You are designing the left side cover of the robot's cabin, from z 338 up to the cap. x is measured outward from the middle plane, y rearward, z from the floor. The outer surface is given: x 236 at the foot, 195 at z 660, 203 at the top.

- Posts: outer face x 179.5, cross-drilled at y -85 and 115, z 440, 565 and 835.
- Door edge: x 166 at z 357, 173 at z 882; keep 3 mm clear.
- Sill below the door and cap tab above it: both end at x 153. Your wall runs in to them with a 0.6 mm seam, 2 mm clear of the door's lower and upper edges; the upper one climbs inward from z 882 at x 173 to z 885.2 at x 153.
- Cap: its lower edge is level at z 908 as far back as y -168, then runs by (y 45, z 968) and (120, 970) toward (260, 958), with these three corners rounded to 60, 120 and 200 mm; stay 0.6 mm below it.
- Rear shell: its 1.4 mm lip laps over yours from x 153 to 157.4.
- Light strip: 24 mm high, rising 3.5 degrees rearward from z 660 at y -178 to y 162; LED tape 18 mm wide, LED pitch 6.
- Pod: held from inside at x 212, (y -57, z 867) and (3, 888).
- Lidar: x 209, y -53 and 1, z 840.
- Pod lamp: 66 x 10 mm, 14.5 mm below the pod's sloping top.

People lean on it with 100 N. 2,000 a year.

So many seats on one curved wall call for a moulding. It is ABS with a 3 mm wall, drawn sideways so that the bosses, wells and light channel all leave the mould in one direction.

Six bosses of 7.6 mm reach in to the posts and take screws from inside, so none show. The light channel has a step 2.6 mm deep for a flush diffuser and a floor 9.7 mm below the surface. That puts the LEDs about one pitch behind the diffuser, which blends the dots, and the channel still clears the posts.

Outside, two wells seat the pod, two short bosses carry the lidar, and a hollow wedge tilts the lamp to face the pod's top. Two holes pass their leads and those of the tape. At the rear edge the wall is thinned from outside by 1.6 mm, so the neighbour's 1.4 mm lip lies flush with 0.2 mm of play.

The model, in build123d:

```python
"""Left shell. It is built as the right one and mirrored, so x, which the brief measures outward, is negative in the result."""

import math
from functools import cache
from build123d import *

WALL, THIN_WALL = 3, 2.5
DRAFT = 1
RIB_DRAFT = 0.6
THIN_CORNER_R = 1.2
ROOT_R = 0.7
STEP_R = 0.5
WELL_D, WELL_SEAT_D, WELL_R = 15, 7.8, 2  # a screw well's outside, the flat under the head, and its outer edge
SEAM = 0.6  # between fixed covers
GLUE = 0.1  # bond line
CLEAR = {3: 3.4, 4: 4.5, 5: 5.5, 6: 6.6, 8: 9}  # ISO 273 clearance holes
PILOT_D = 3.1
BOSS_D = 7.6
LAP, LAP_T, LAP_PLAY = 5, 1.4, 0.2  # the half laps of the cabin's rear seams


def polar(radius, degrees):
    return radius * math.cos(math.radians(degrees)), radius * math.sin(math.radians(degrees))


def slope(degrees):
    return math.tan(math.radians(degrees))


SKIN = [(330, 236, 236, 236, 235, 20), (400, 225, 220, 224, 155, 16), (490, 212, 203, 207, 93, 11), (580, 201, 193, 193, 60, 6), (660, 195, 190, 184, 47, 3),
        (740, 197, 192, 179, 44, 2), (820, 201, 196, 176, 44, 2), (900, 203, 200, 175, 44, 2), (985, 203, 200, 175, 44, 2)]
FOOT_TOP = 338
REAR_SEAM_X = 153
STRIP_Z, STRIP_H, STRIP_RISE, STRIP_KNEE_Y, STRIP_START_X, STRIP_END_Y = 660, 24, 3.5, -178, 159, 162
TAPE_W = 18
TAPE_END = 4
CHANNEL_H, CHANNEL_DEPTH, CHANNEL_WALL, CHANNEL_R = 21, 9.7, 2, 1  # holds the LED tape
PROFILE = 19.05
PROFILE_X = 170
FRONT_POST_Y = -85
REAR_POST_Y = 115
FRAME_OUT = PROFILE_X + PROFILE / 2
SHELL_SCREWS = [(y, z) for y in (FRONT_POST_Y, REAR_POST_Y) for z in (440, 565, 835)]
DOOR_Z = 357.5
DOOR_GAP = 2
DOOR_HALF_LOW, JAMB_GAP, SILL_HALF = 166, 3, 153
DOOR_TOP = [(173, 882), (74, 898), (60, 879), (0, 885)]  # x, z from the corner to the middle
POD_X, POD_ROOT_X, POD_EDGE_R = 246, 195, 5
POD_FACE = [(-71, 871), (-63, 822), (-46, 798), (2, 798), (15, 826), (15, 901)]  # y, z
POD_SPREAD = (20, 12, 3, 12, 20, 58)  # of each side, from the face to the root
POD_LENS = (78, 19)
POD_LAMP, LAMP_DEPTH = (66, 10, 2), 14.5  # it faces the lens from a seat on the shell, so far behind the pod's top
POD_SCREWS, POD_SEAT_X = [(-57, 867), (3, 888)], 212
POD_LIDAR, POD_LIDAR_X, POD_LIDAR_PITCH, POD_WAY = (-26, 840), 209, 54, (-26, 884)
POD_LIDAR_SCREWS = [(POD_LIDAR[0] + way * POD_LIDAR_PITCH / 2, POD_LIDAR[1]) for way in (-1, 1)]
CAP_EDGE = [(-260, 908), (-168, 908, 60), (45, 968, 120), (120, 970, 200), (260, 958)]  # y, z
CAP_TAB_X = 153
LEFT = (-1, 0, 0)
RIGHT = (1, 0, 0)


def at_x(x):
    """The plane of (y, z) sketches; it faces +x."""
    return Plane.YZ.offset(x)


def at_y(y):
    """The plane of (x, z) sketches; it faces the front."""
    return Plane.XZ.offset(-y)


def at_z(z, tilt=0):
    """The plane of (x, y) sketches, rising to the rear by tilt."""
    return Plane((0, 0, z), (1, 0, 0), (0, *polar(1, 90 + tilt)))


def oblong(width, height, radius=0, centre=(0, 0)):
    return [(centre[0] + i * width / 2, centre[1] + k * height / 2, radius) for i, k in ((-1, -1), (1, -1), (1, 1), (-1, 1))]


def outline(points, close=True):
    """A wire through corners (u, v) or (u, v, radius)."""
    spots, turns = [Vector(*p[:2]) for p in points], []
    for k, (spot, point) in enumerate(zip(spots, points)):
        radius = point[2] if len(point) > 2 else 0
        if radius > 0:
            back, on = (spots[k - 1] - spot).normalized(), (spots[(k + 1) % len(spots)] - spot).normalized()
            half = math.radians(back.get_angle(on)) / 2
            run = radius / math.tan(half)
            turns.append([spot + back * run, spot + (back + on).normalized() * (radius / math.sin(half) - radius), spot + on * run])
        else:
            turns.append([spot])
    edges = []
    for k, turn in enumerate(turns):
        if len(turn) > 1:
            edges.append(Edge.make_three_point_arc(*turn))
        if close or k + 1 < len(turns):
            edges.append(Edge.make_line(turn[-1], turns[(k + 1) % len(turns)][0]))
    return Wire(edges)


def grown(points, by, radii=0):
    """An anticlockwise outline with its sides moved out by one distance, or each by its own."""
    by = by if isinstance(by, (list, tuple)) else [by] * len(points)
    spots = [Vector(*p[:2]) for p in points]
    normals = [(b - a).normalized().cross(Vector(0, 0, 1)) for a, b in zip(spots, spots[1:] + spots[:1])]
    moved = []
    for k, point in enumerate(points):
        m, n = normals[k - 1], normals[k]
        turn = m.cross(n).Z
        radius = point[2] + math.copysign(1, turn) * radii if len(point) > 2 and point[2] else 0
        moved.append((point[0] + (by[k - 1] * n.Y - by[k] * m.Y) / turn, point[1] + (by[k] * m.X - by[k - 1] * n.X) / turn, radius))
    return moved


def prism(plane, points, length, draft=0, grow=0):
    """An outline, grown all round, carried along the plane's normal; it narrows by draft on the way."""
    points = grown(points, grow, grow) if grow else points
    if not draft:
        return Solid.extrude(Face(plane * outline(points)), plane.z_dir * length)
    return Solid.make_loft([plane * outline(points), plane.offset(length) * outline(grown(points, -abs(length) * slope(draft)))], True)


def turned(points):
    """A solid of revolution about z from corners (r, z) or (r, z, radius)."""
    return Solid.revolve(Face(Plane.XZ * outline(points)), 360, Axis.Z)


def peg(at, way, diameter, length, draft=0):
    """A round pin from a point along a direction, which widens by draft."""
    plane = Plane(at, z_dir=way)
    return Solid.make_cone(diameter / 2, diameter / 2 + length * slope(draft), length, plane) if draft else Solid.make_cylinder(diameter / 2, length, plane)


def one(shapes):
    """The result of a boolean as one shape."""
    solids = shapes.solids()
    return solids[0] if len(solids) == 1 else Compound(solids)


def within(shape, *limits):
    for limit in limits:
        shape = one(shape.intersect(limit))
    return shape


def less(shape, *cuts):
    return one(shape.cut(*cuts))


def notches(shape):
    """The edges at which two faces meet in a sharp inside corner."""
    sides = {}
    for face in shape.faces():
        for edge in face.edges():
            sides.setdefault(edge, []).append(face.normal_at(edge @ 0.5))
    return ShapeList(edge for edge, normals in sides.items() if normals[0].cross(normals[-1]).dot(edge % 0.5) < -0.5)


def lying_on(body):
    """Picks the edges that lie on a body's skin."""
    return lambda edge: any(shell.distance_to(edge @ 0.5) < GLUE / 4 for shell in body.shells())


def bosses(tips, way, limit, diameter=BOSS_D):
    """Screw bosses that run from their tips into a wall."""
    return [within(peg(tip, way, diameter, 60, RIB_DRAFT), limit) for tip in tips]


def pilots(tips, way, limit):
    """Cored holes for thread-forming screws."""
    return [within(peg(tip, way, PILOT_D + 0.1, 32, -RIB_DRAFT), limit) for tip in tips]


def section(plane, half, front, rear, corner, crown, inset=0):
    """A rounded square of eight tangent arcs: four corners and four crowned sides."""
    deep, middle, sag = (front + rear) / 2, (rear - front) / 2, slope(crown / 2)
    x = (half - corner - sag * (deep - corner)) / (1 - sag**2)
    centre = Vector(x, deep - corner - sag * x)
    quarter = [centre + Vector(*polar(corner - inset, angle)) for angle in (crown, 45, 90 - crown)]
    back = [*quarter, Vector(0, deep - inset), *[Vector(-p.X, p.Y) for p in quarter[::-1]], Vector(inset - half, 0)]
    points = [plane.from_local_coords((p.X, p.Y + middle)) for p in back + [-p for p in back] + back[:1]]
    return Wire([Edge.make_three_point_arc(*points[k : k + 3]) for k in range(0, 16, 2)])


@cache
def skin(inset=0, forward=0):
    """The cabin, inset from its outer face."""
    return Solid.make_loft([section(Plane((0, -forward, z)), *row, inset) for z, *row in SKIN])


def pod_body(inset=0):
    depth = POD_X - POD_ROOT_X
    walls = [-inset * math.hypot(1, spread / depth) for spread in POD_SPREAD]
    rows = [at_x(x) * outline(grown(POD_FACE, [wall + spread * (POD_X - x) / depth for wall, spread in zip(walls, POD_SPREAD)])) for x in (POD_ROOT_X - inset, POD_X - inset)]
    body = Solid.make_loft(rows, True)
    return body.fillet(POD_EDGE_R - inset, [edge for edge in body.edges() if edge.center().X > POD_ROOT_X + 1])


def pod_lens_plane():
    """The middle of the lamp's window, seen from the side, on the pod's sloping top."""
    front, rear = Vector(*POD_FACE[0]), Vector(*POD_FACE[-1])
    along = (rear - front).normalized()
    centre = (front + rear) / 2 + along * 5 + Vector(-along.Y, along.X) * 24
    return Plane((POD_ROOT_X, centre.X, centre.Y), (0, along.X, along.Y), RIGHT)


def pod_lens_outline(grow=0):
    return prism(pod_lens_plane(), oblong(*POD_LENS, 7), 60, 0, grow)


@cache
def pod_roof():
    """The plane of the pod's sloping top, at the middle of its lens."""
    face = max(within(pod_lens_outline(), pod_body()).faces(), key=lambda f: f.center().X)
    along = Vector(0, *POD_FACE[-1]) - Vector(0, *POD_FACE[0])
    return Plane(face.center(CenterOf.MASS), along, face.normal_at())


def lamp_seat(inset=0):
    """A hollow wedge on the side shell, whose face is parallel to the pod's lens."""
    face = pod_roof().offset(-LAMP_DEPTH)
    wedge = prism(Plane(face.origin, face.x_dir, RIGHT).offset(8), oblong(POD_LAMP[0] + 4, 26, 4, (0, 8)), -28, -2 * DRAFT, -inset)
    return wedge.split(face.offset(-inset), Keep.BOTTOM)


def above_cap_edge(lower=0):
    return prism(at_x(-300), [(y, z - lower, *r) for y, z, *r in CAP_EDGE] + [(260, 1100), (-260, 1100)], 600)


def door_top(x):
    """Height of the upper door's sloping edge."""
    (x0, z0), (x1, z1) = DOOR_TOP[:2]
    return z0 + (z1 - z0) * (x - x0) / (x1 - x0)


def door_half(z):
    return DOOR_HALF_LOW + (DOOR_TOP[0][0] - DOOR_HALF_LOW) * (z - DOOR_Z) / (DOOR_TOP[0][1] - DOOR_Z)


def side_openings(grow=0):
    """What the doors and the rear shell take from the side shells."""
    corner, tab, sill = DOOR_TOP[0][0] + JAMB_GAP, CAP_TAB_X + SEAM, DOOR_Z - DOOR_GAP
    front = [(0, 280), (SILL_HALF + SEAM, 280), (SILL_HALF + SEAM, sill - 0.3), (door_half(sill) + JAMB_GAP, sill, 8),
             (corner, door_top(corner) + DOOR_GAP), (tab, door_top(tab) + DOOR_GAP), (tab + 3, 1040), (0, 1040)]
    return [prism(at_y(0), front, 300, 0, grow), prism(at_y(0), oblong(2 * REAR_SEAM_X, 760, 0, (0, 660)), -300, 0, grow)]


def side_band(height, end=0, draft=RIB_DRAFT):
    """The climbing band of the light strip on the right side, drafted along x; both its ends are cut back by end."""
    rise = [(y, side_light_z(y) + up * height / 2) for y, up in ((-230, -1), (STRIP_END_Y - end, -1), (STRIP_END_Y - end, 1), (-230, 1))]
    return prism(at_x(200), rise, STRIP_START_X + end - 200, draft)


def layer(limit, outer, inner, body=skin):
    """What lies inside a limit between two insets of the skin."""
    return less(within(limit, body(outer)), body(inner))


def screw_well(seat, way, wall=0):
    """A drafted well for a screw head, from the face that it seats on; wall takes it in to its inside."""
    floor, length = WELL_D / 2 - wall, 70
    return Plane(seat, z_dir=way).offset(wall) * turned([(0, 0), (floor, 0, min(WELL_R, floor - WELL_SEAT_D / 2)), (floor + length * slope(DRAFT), length), (0, length)])


def side_light_z(y):
    return STRIP_Z + (y - STRIP_KNEE_Y) * slope(STRIP_RISE)


def rear_rebate():
    """Where the rear shell laps over the right shell."""
    return less(prism(at_z(FOOT_TOP - 4), oblong(4 * LAP, 200, 0, (REAR_SEAM_X - LAP, 200)), 646), skin(LAP_T + LAP_PLAY))


@cache
def make_right_shell():
    tips = [(FRAME_OUT, y, z) for y, z in SHELL_SCREWS]
    seats = [(POD_SEAT_X, y, z) for y, z in POD_SCREWS]
    ears = [(POD_LIDAR_X, y, z) for y, z in POD_LIDAR_SCREWS]
    with BuildPart() as shell:
        add(layer(prism(at_z(FOOT_TOP + SEAM / 2), oblong(140, 520, 0, (220, 0)), 640), 0, WALL))
        # Channel for the LED tape, with a seat for the diffuser
        add(layer(side_band(STRIP_H + 5, -2), 2, CHANNEL_DEPTH + CHANNEL_WALL))
        add(less(side_band(STRIP_H), skin(THIN_WALL + GLUE)), mode=Mode.SUBTRACT)
        add(less(side_band(CHANNEL_H, 1), skin(CHANNEL_DEPTH)), mode=Mode.SUBTRACT)
        front, rear = side_openings()
        tongue = within(side_band(TAPE_W + 1, TAPE_END - 1), skin(CHANNEL_DEPTH - 2))  # the channel's floor runs on behind the door's edge, so that the corner is lit
        add([less(front, tongue), rear, above_cap_edge(SEAM)], mode=Mode.SUBTRACT)
        fillet(notches(shell.part).filter_by(lying_on(skin(WALL))), ROOT_R)
        fillet(notches(shell.part).filter_by(lying_on(skin(CHANNEL_DEPTH))), CHANNEL_R)
        add(rear_rebate(), mode=Mode.SUBTRACT)
        fillet(notches(shell.part).filter_by(lying_on(skin(LAP_T + LAP_PLAY))), STEP_R)
        # Bosses to the posts
        add(bosses(tips, RIGHT, skin(2)))
        fillet(shell.edges(Select.NEW), ROOT_R)
        add(pilots(tips, RIGHT, skin(THIN_WALL + GLUE)), mode=Mode.SUBTRACT)
        # Seats of the pod, its lamp and its lidar, and cable holes
        add(less(lamp_seat(), skin(2)))
        fillet(shell.edges(Select.NEW), THIN_CORNER_R)
        add(lamp_seat(THIN_WALL), mode=Mode.SUBTRACT)
        fillet(notches(shell.part).filter_by(lying_on(lamp_seat(THIN_WALL))), STEP_R)
        add([less(screw_well(seat, LEFT), skin(2)) for seat in seats])
        fillet(shell.edges(Select.NEW), THIN_CORNER_R)
        add([screw_well(seat, LEFT, THIN_WALL) for seat in seats] + [peg(seat, LEFT, CLEAR[4], WALL) for seat in seats], mode=Mode.SUBTRACT)
        add([less(peg(ear, LEFT, BOSS_D, 15, RIB_DRAFT), skin(2)) for ear in ears])
        fillet(shell.edges(Select.NEW), ROOT_R)
        add([peg(ear, LEFT, PILOT_D, 8.2) for ear in ears], mode=Mode.SUBTRACT)
        add([peg((FRAME_OUT, *POD_WAY), RIGHT, 12, 30), peg((FRAME_OUT, 0, side_light_z(0)), RIGHT, 6, 30)], mode=Mode.SUBTRACT)
    return shell.part


def mirrored(shape):
    with BuildPart() as other:
        add(shape)
        mirror(about=Plane.YZ, mode=Mode.REPLACE)
    return other.part


@cache
def make_left_shell():
    return mirrored(make_right_shell())


result = make_left_shell()
```
